This deck in a disinfection robot carries ballasts, converters and a control board, and passes the upper body's load (15 kg, and an 88 N push 1.2 m higher) from M5 posts at (±137, ±132) to M5 posts below at (±112, ±132), in mm from its centre, x left and y rearward. It also ties M5 wheel guides at (±165, ±45); ballasts take M4 at x ±94, y −195, −150 and −105, converters M4 at x −125 and −51, y 42 and −38, an earth tag M4 at (112, −72), the board M3 at x 40 and 130, y ±55. Cables cross in 24 mm grommets at (140, −92), (−150, 92), (−52, 92), (0, 45), (85, 92) and (5, −62), side-shell pegs of 8 × 30 drop in at (±176, 0), and the deck must stay within x ±205, y −270 to 235 and 260 mm of its centre; 25 a year.

Nearly everything here is a hole in a flat sheet, so I laser cut it from 3 mm 5052 and fold nothing.

The thickness comes from the posts, which step 25 mm sideways across the deck. A push fore or aft gives 88 × 1.2/(2 × 0.264) = 200 N on a post, and weight adds 37. That bends the sheet with about 5.9 N m. Over a 40 mm strip, twice the post's width, the stress is near 100 MPa; a diagonal push adds about a third, which this alloy still carries.

The outline is 380 × 464 mm. Square corners would reach 300 mm from the centre, so they are rounded to 110 mm and stay within 256.

Units fixed with M4 get 5.4 mm holes for press-in nuts, and the board gets 4.2 mm holes for press-in standoffs. These units then unscrew from above. The peg slots are 8.8 × 35 mm: 0.4 mm of play each side across the robot, and more along it, where the peg need not locate.

The part in CadQuery (millimetres):

```python
"""Equipment deck."""

import cadquery as cq

DECK_T = 3
EQUIPMENT_DECK = (380, 464, 110)
CORNERS = [(1, -1), (-1, -1), (1, 1), (-1, 1)]
SIDES = (1, -1)  # the robot's left, then its right
POSTS = [(sx * 112, sy * 132) for sx, sy in CORNERS]
MIDDLE_POSTS = [(sx * 137, sy * 132) for sx, sy in CORNERS]
CLEAR = {3: 3.4, 4: 4.5, 5: 5.5, 6: 6.6, 8: 9}
CLINCH = {3: (4.2, 6.3, 1.5), 4: (5.4, 7.9, 2), 6: (8.7, 11, 4)}  # hole, body, height
STANDOFF_D = {3: 4.2, 4: 7.1}
GROMMET_HOLE = 24
EQUIPMENT_GROMMETS = {"mains": (140, -92), "controls": (-150, 92), "computer": (-52, 92), "signals": (0, 45), "rear": (85, 92), "front": (5, -62)}
GUIDE_X = 165
GUIDE_Y = 45
GUIDES = [(sx * GUIDE_X, sy * GUIDE_Y) for sx in SIDES for sy in (1, -1)]
HOOK_X = 172
HOOK_W = 30
HOOK_PEG = (8, 7)
HOOK_PLAY = 0.4
BALLASTS_AT = [(0, -195), (0, -150), (0, -105)]
BALLAST_HOLES = [(94, 0), (-94, 0)]
CONVERTERS_AT = [(-88, 42), (-88, -38)]
CONVERTER_HOLES = [(37, 0), (-37, 0)]
BOARD_AT = (85, 0)
BOARD_HOLES = [(sx * 45, sy * 55) for sx, sy in CORNERS]
DECK_EARTH = (112, -72)


def shifted(places, holes):
    return [(x + u, y + v) for x, y in places for u, v in holes]


DECK_UNIT_SCREWS = shifted(BALLASTS_AT, BALLAST_HOLES) + shifted(CONVERTERS_AT, CONVERTER_HOLES)
DECK_NUTS = [*DECK_UNIT_SCREWS, DECK_EARTH]
BOARD_SCREWS = shifted([BOARD_AT], BOARD_HOLES)

width, length, corner_radius = EQUIPMENT_DECK

hook_slots = (
    cq.Workplane("XY")
    .pushPoints([(s * (HOOK_X + HOOK_PEG[0] / 2), 0) for s in SIDES])
    .box(HOOK_PEG[0] + 2 * HOOK_PLAY, HOOK_W + 5, DECK_T, centered=(True, True, False))
    .edges("|Z")
    .fillet(1.5)
)

deck = (
    cq.Workplane("XY")
    .box(width, length, DECK_T, centered=(True, True, False))
    .edges("|Z")
    .fillet(corner_radius)
    .faces(">Z")
    .workplane(origin=(0, 0, 0))
    .pushPoints(POSTS + MIDDLE_POSTS + GUIDES)
    .hole(CLEAR[5])
    .pushPoints(DECK_NUTS)
    .hole(CLINCH[4][0])
    .pushPoints(BOARD_SCREWS)
    .hole(STANDOFF_D[3])
    .pushPoints(list(EQUIPMENT_GROMMETS.values()))
    .hole(GROMMET_HOLE)
    .cut(hook_slots)
)

result = deck
```
